We need a washer for the end of a hoist's suspension pin, 3,000 a year. The pin comes through a 25 mm hole in a steel plate and ends, at its full diameter, 0.3 mm below the plate's outer face. From there it goes on as a neck, 11 mm in diameter, which widens from 2.1 mm above the plate and meets the M14 thread at 4.7 mm. A castle nut, 21 mm across flats and 11 mm high, is tightened lightly on it; its slots are cut in the last 3.5 mm of its height. The split pin's 3.2 mm hole is centred 13 mm above the plate.

The washer gives the nut its seat. It carries none of the hoist's load, only the nut's light pull and sideways knocks on the pin. A housing stands on the same plate, 27 mm from the pin's axis at the nearest. Damp workshop air.

The nut is narrower than the plate's hole, so without a washer it has nothing to sit on. An outside diameter of 40 mm leaves a ring 7.5 mm wide on the plate, and 7 mm of air to the housing. The bore of 14.5 mm slips over the thread. Once on, the washer lies round the neck, which is 12 mm in diameter at the washer's upper face, so it can sit 1.2 mm off centre. That still leaves 6.3 mm on the plate at the narrowest, and 5.8 mm of air.

The split pin limits the thickness. At 3 mm the nut's slots begin 10.5 mm above the plate, and the hole's near edge lies at 11.4 mm, so the pin passes. A washer of 4 mm would lift the slots' floor to 11.5 mm and cover that edge.

The force is small, so S235 is enough. The ring is laser-cut from 3 mm sheet, which needs no tool, then tumbled to take off the burr and zinc-plated.

The part in build123d (millimetres):

```python
"""Pin washer."""

from build123d import *

PIN_THREAD = 14
CUT = Mode.SUBTRACT
ORIGIN = ((0, 0),)


def pad(sketch, start, end, mode=Mode.ADD, plane=Plane.XY):
    extrude(plane.offset(start) * sketch, end - start, dir=plane.z_dir, mode=mode)


def boss(d, start, end, places=ORIGIN, plane=Plane.XY, mode=Mode.ADD):
    with BuildSketch() as sketch:
        with Locations(*places):
            Circle(d / 2)
    pad(sketch.sketch, start, end, mode, plane)


def hole(d, start, end, places=ORIGIN, plane=Plane.XY):
    boss(d, start, end, places, plane, CUT)


outside = 40
inside = PIN_THREAD + 0.5
start = 0
end = 3

with BuildPart() as part:
    boss(outside, start, end)
    hole(inside, start, end)

result = part.part
```
